The camera head of an inspection robot, about 3 kg, turns endlessly on this part, which sits on the mast's pad of 102 x 112 mm, its corners rounded to 22 mm, with M4 threads 30 mm fore and aft and 51.5 mm to either side. With the pan axis and the pad's top as datum, a 20 mm spindle runs in two 20 x 32 x 7 mm ball bearings; a fixed gear of 52 mm outside diameter and 28 mm bore lies 16 mm up, held by three M3 screws and two 3 mm dowels on a 39 mm circle, and a pinion of 19 mm outside diameter travels round it at 33.5 mm from the axis. A 6 x 3 mm magnet, 33.5 mm ahead of the axis, marks the home position from the level of the gear's seat, and the head's underside passes at 29 mm, while the camera pods at its sides, when tilted, sweep round 69 mm from the axis and dip below the pad's top; 100 are made a year, for indoor use.

One block has to centre the bearings, the gear and the mast screws, so the seat is milled from 6061, from both sides. The bearing seats open up and down, with a 2 mm web between them at 28 mm bore that touches only the outer rings.

The gear stands on the floor at 16 mm, with its threads and dowel holes. The pinion sweeps out to 33.5 + 9.5 = 43 mm, so the well around it is 88 mm wide and leaves 1 mm. Its walls, 3 mm at the thinnest, rise to 27 mm, shield the teeth and stay 2 mm below the turning head.

Outside, the neck is 94 mm square. That leaves just enough of the 5 mm flange for the M4 heads at 51.5 mm, which a short key reaches in the 24 mm below the head. The flange's corners, rounded to 22 mm like the pad's, reach 66.7 mm from the axis and clear the tilted pods by 2.3 mm; square ones would be struck.

CAD program (CadQuery, mm):

```python
"""Pan seat."""

import math
import cadquery as cq

CLEAR = {2: 2.4, 2.5: 2.9, 3: 3.4, 4: 4.5, 5: 5.5, 6: 6.6, 8: 9}
BOND = 0.1  # glue line on the diameter
TIGHT = 0.01  # interference of a bearing ring
SEAT_FLANGE, SEAT_ROUND, SEAT_NECK, SEAT_H, SEAT_FLOOR = (102, 112), 22, 94, 27, 16
SEAT_BOLTS = [(x, y) for x in (-30, 30) for y in (-51.5, 51.5)]
PAN_MODULE = 1
PAN_TEETH = 50
PINION_TEETH = 17
PAN_CENTRES = PAN_MODULE * (PAN_TEETH + PINION_TEETH) / 2
PAN_HOME = (-PAN_CENTRES, 0)
CENTRE = ((0, 0),)


def polar(r, *angles):
    return [(r * math.cos(math.radians(a)), r * math.sin(math.radians(a))) for a in angles]


def circle_of(r, count, first=0):
    return polar(r, *(first + 360 * k / count for k in range(count)))


def level(z):
    return cq.Workplane("XY", origin=(0, 0, z))


PAN_GEAR_SCREWS = circle_of(19.5, 3, 60)
PAN_GEAR_DOWELS = polar(19.5, 90, 270)

flange = level(0).rect(*SEAT_FLANGE).extrude(5).edges("|Z").fillet(SEAT_ROUND)
neck = level(0).rect(SEAT_NECK, SEAT_NECK).extrude(SEAT_H).edges("|Z").fillet(6)

result = (
    flange.union(neck)
    .copyWorkplane(level(SEAT_H))
    .pushPoints(CENTRE).hole(88, SEAT_H - SEAT_FLOOR)
    .copyWorkplane(level(SEAT_FLOOR))
    .pushPoints(CENTRE).hole(28)
    .pushPoints(CENTRE).hole(32 - TIGHT, 7)  # two bearings 6804
    .copyWorkplane(level(7))
    .pushPoints(CENTRE).hole(32 - TIGHT, 7)
    .copyWorkplane(level(SEAT_FLOOR))
    .pushPoints(PAN_GEAR_SCREWS).hole(3, 8)
    .pushPoints(PAN_GEAR_DOWELS).hole(3 - TIGHT, 6)
    .pushPoints([PAN_HOME]).hole(6 + BOND, 3)
    .copyWorkplane(level(5))
    .pushPoints(SEAT_BOLTS).hole(CLEAR[4])
)
```
